Between the housing and the rear cover of a pneumatic gripper, one seal must close the cylinder and two air passages. Positions are from the gripper's axis; "port side" is one radial direction.

- Cylinder bore 40 mm, with a 39.9 mm spigot of the cover inside it.
- Seat in the cover: 0.78 mm deep, 49.2 mm across, with a 27.4 mm wide bay open to the 64 mm rim on the port side.
- Spill groove in the seat, along the spigot: 1.5 mm wide, 0.4 mm deeper than the seat, 40° either side of the port side.
- Air passages: 2 mm holes at radius 24.5, 18° either side of the port side.
- A mounting screw passes on the port side at radius 28.5, through a cover notch 6.2 mm wide.
- Filtered air up to 8 bar, with pneumatic grease, at 5 to 60 °C.
- The cover must land on metal under M3 screws.
- Yearly need: 1,000.

Three separate seals would need three grooves, and the passages lie close to the cylinder. One flat gasket does it all: a ring of 40.2 to 46.2 mm with a 26 mm wide tab round both passages. It is cut in one stroke of a steel-rule die from NBR sheet, which bears the grease and the temperature.

A 1 mm sheet in the 0.78 mm seat is squeezed 22 percent. Rubber keeps its volume, so a solid tab would have nowhere to go and would hold the cover off the metal. I cut a slot of 3.8 by 5.5 mm round each passage, which leaves webs about 3 mm wide that can spread. The spill groove takes the rubber that the tab sheds inward. The slots also keep the 2 mm holes almost fully open.

The notch for the mounting screw starts 1 mm further in than the cover's, so the rubber stays clear of the screw. The corners where ring and tab meet have 2.5 mm radii.

CAD program (build123d, mm):

```python
"""Gasket."""

from build123d import *

port_side = 270
body_d = 64
body_r = body_d / 2
mount_r = 28.5
notch_w = 6.2
gasket_t, gasket_tab_w, gasket_rim_d = 1, 26, 63.4  # calendered sheet, within 0.1 of its thickness
gasket_bore, gasket_d, gasket_fillet = 40.2, 46.2, 2.5
window_w, window_ends = 3.8, (23.8, 25.5)  # a slot round each air passage leaves the tab in narrow webs, which can spread
window_side = (gasket_tab_w + notch_w) / 4
gasket_windows = [[(way * window_side, -y) for y in window_ends] for way in (-1, 1)]
gasket_notch_r = mount_r - 1  # squeezed, it comes up to the cover's notch and stays clear of the mounting screw


def open_slots(r, width, angles):
    """Round-ended slots from radius r out through the rim."""
    with BuildSketch() as slots:
        with Locations(*[Rot(0, 0, a) for a in angles]):
            SlotCenterPoint((body_r + width / 2, 0), (r, 0), width)
    return slots.sketch


def gasket_outline(round_ring=0, beside_tab=0):
    """A ring's outside, with the tab that lies round both air passages."""
    with BuildSketch() as outline:
        Circle(gasket_d / 2 + round_ring)
        with Locations(Rot(0, 0, port_side)):
            Rectangle(body_r + 1, gasket_tab_w + 2 * beside_tab, align=(Align.MIN, Align.CENTER))
        fillet(outline.vertices().sort_by_distance((0, 0, 0))[:3].filter_by(lambda v: v.Y < -1), gasket_fillet - beside_tab)
    return outline.sketch


with BuildPart() as gasket:
    with BuildSketch():
        add(gasket_outline())
        Circle(gasket_rim_d / 2, mode=Mode.INTERSECT)
        Circle(gasket_bore / 2, mode=Mode.SUBTRACT)
        add(open_slots(gasket_notch_r, notch_w, [port_side]), mode=Mode.SUBTRACT)
        for inner, outer in gasket_windows:
            SlotCenterPoint((Vector(inner) + Vector(outer)) / 2, outer, window_w, mode=Mode.SUBTRACT)
    extrude(amount=gasket_t)

result = gasket.part
```
